- Covers a strip of coloured LEDs round the end of a robot arm, so that people see the arm's state from any side.
- Strip: wound on a 64 mm seat, 1 mm thick and 3.8 mm wide, so 66 mm across.
- Slot: two metal faces 4 mm apart, both 70 mm across. The second is screwed on last, from the tool's side.
- It should lie level with the metal and give even light without showing single LEDs.
- Sees hands, parcels and wiping; IP54, indoors.
- 1,000 a year.

The ring has to pass light and survive knocks, which points to polycarbonate in a translucent grade. As it is a plain ring with no undercut, it moulds in a simple open-and-shut tool.

It is 3.8 mm wide, which leaves 0.2 mm in the slot, so the metal faces never squeeze it. The bore of 66.4 mm slides over the strip with 0.2 mm a side for a bed of clear silicone. That seals the strip and holds the ring without screws that would cast shadows.

The outside is 70 mm, level with the metal. Toward the tool the outside shrinks by 0.1 mm a side and the bore grows by the same, which is the draft. The wall is then 1.8 mm at one edge and 1.6 mm at the other.

Even light depends on the strip too. The strip is 66 mm across and the ring 70 mm, so the LEDs lie only 2 mm under the outside, and a translucent wall hides single LEDs only where they stand about as close together as that. A usual dense strip has 144 to the metre, one every 7 mm, and would show as a row of dots. So the strip's designer is asked for 100 LEDs round the seat, which is 201 mm long and so has one every 2 mm. Coloured LEDs 1 mm square, as in fine video walls, leave room for that on a strip 3.8 mm wide and 1 mm thick. Together they may draw the 0.1 A at 5 V that the arm gives the strip, 1 mA each. The model below has only the ring.

The model, in build123d:

```python
"""Light ring."""

from dataclasses import dataclass
from build123d import *

RIM = 1.5  # this and the next two lines size the arm's joints, not the ring
BAND_THICK, BAND_TIGHT = 0.8, 0.3
RUN_GAP = 0.5


@dataclass(frozen=True)
class Collar:
    """A screwed joint between two parts of the arm. The light ring takes only its outside radius, r."""

    r: float
    screw: int
    count: int
    band = property(lambda c: 2.5 * c.screw + 1)
    band_radii = property(lambda c: (c.r - BAND_THICK - BAND_TIGHT, c.r + 0.1))
    length = property(lambda c: RIM + c.band + RUN_GAP)
    spigot_r = property(lambda c: c.r - 2.5 - c.screw / 2)
    bore_r = property(lambda c: c.spigot_r - 2 - c.screw)
    head_r = property(lambda c: c.r - BAND_THICK - 0.1)
    screw_length = property(lambda c: 2 * c.screw + 2)


TOOL_COLLAR = Collar(35, 3, 6)
LIGHT_WIDTH = 3.8
NOSE_R = 32


def half_section(*points):
    """A closed outline of (radius, z), to be revolved about z. A list among the points is a smooth curve."""
    runs = [p if isinstance(p, list) else [p] for p in points]
    with BuildSketch(Plane.XZ) as sketch:
        with BuildLine():
            for run, following in zip(runs, runs[1:] + runs[:1]):
                if len(run) > 1:
                    Spline(*run)
                Line(run[-1], following[0])
        make_face()
    return sketch.sketch


def light_ring_section():
    return (NOSE_R + 1.2, 0), (TOOL_COLLAR.r, 0), (TOOL_COLLAR.r - 0.1, LIGHT_WIDTH), (NOSE_R + 1.3, LIGHT_WIDTH)


with BuildPart() as light:
    revolve(half_section(*light_ring_section()))

result = light.part
```
